When the one-way clutches of a fishing reel slip, this pawl must stop the crank shaft.

Datum: the shaft's axis. The ratchet is 2 mm thick and has 24 teeth, with a 12 mm tip radius, a 10.6 mm root radius and radial stop faces. The caught face lies on the x axis and pushes toward -y. The pivot is a 2.5 mm pin at x = 13.6, y = -6.5, pressed into an aluminium plate. Round it the plate has a socket of 2.65 mm radius, 1.9 mm deep. The pocket is 2.3 mm deep in all, closed by the turning main gear. The ratchet's mid-plane is 1.3 mm above the pocket's floor.

A light 2 mm coil spring pushes toward the ratchet at x = 14.5, y = -2.2. The shaft torque is 14.3 Nm, applied as a shock. Greased, with some salt; 1,200 a year.

At the tooth, 14.3 Nm becomes about 1,260 N. The 2.5 mm pin would bend at up to about 1,070 MPa under that, so it must not carry the load. The pawl's round heel has a 2.5 mm radius and meets the socket after 0.15 mm. Its 3 mm hole leaves 0.25 mm round the pin, which only guides it.

The nose overlaps the tooth by at least 1.3 mm. The push passes about 2.2 mm inside the pivot, so it pulls the pawl further in. The end face stops 0.15 mm short of the tooth. The nose's corner swings in from 0.3 mm beyond the x axis, so the pawl drops in once the tooth has turned about 1.4° past that axis.

The neck is 2.5 mm wide and 2 mm thick. It sees 250 MPa in compression, plus bending from the offset nose, so I use hardened 420 stainless steel. The outline is laser-cut from 2 mm sheet, and the pivot hole is finished in a jig. That leaves 0.3 mm of free depth in the pocket.

The part in FreeCAD (millimetres):

```python
"""Ratchet pawl. The origin is the pivot, so the shaft's axis is at x = -13.6, y = 6.5."""

import math

import FreeCAD as App
import Part
from FreeCAD import Vector

RATCHET_ROOT = 10.6
RATCHET_T = 2
PAWL_PIVOT = (13.6, -6.5)
PAWL_HEEL = 2.5
PAWL_HOLE = 3
PAWL_SPRING_AT = (14.5, -2.2)

reach, nose, back = -PAWL_PIVOT[1] - 0.15, RATCHET_ROOT - PAWL_PIVOT[0], PAWL_SPRING_AT[0] - PAWL_PIVOT[0]

# The arm's two sides start where they meet the round heel
front = nose + 1.4
arm_start = Vector(back, math.sqrt(PAWL_HEEL**2 - back**2), 0)
arm_end = Vector(front, math.sqrt(PAWL_HEEL**2 - front**2), 0)

heel = Part.Arc(arm_end, Vector(0, -PAWL_HEEL, 0), arm_start).toShape()
arm = Part.makePolygon([
    arm_start,
    Vector(back, reach - 0.6, 0),
    Vector(nose + 2.5, reach, 0),
    Vector(nose + 0.1, reach, 0),
    Vector(nose + 0.1, reach - 0.3, 0),
    Vector(front, 3.9, 0),
    arm_end,
])
pawl = Part.Face(Part.Wire([heel] + arm.Edges)).extrude(Vector(0, 0, RATCHET_T))

# Round the upright edges at the heel and under the nose
corners = [
    e for e in pawl.Edges
    if e.BoundBox.ZLength > RATCHET_T / 2 and 1 < e.CenterOfMass.y < 4
]
pawl = pawl.makeFillet(1, corners)
pawl = pawl.cut(Part.makeCylinder(PAWL_HOLE / 2, RATCHET_T + 2, Vector(0, 0, -1)))

result = pawl
Part.show(result)
```
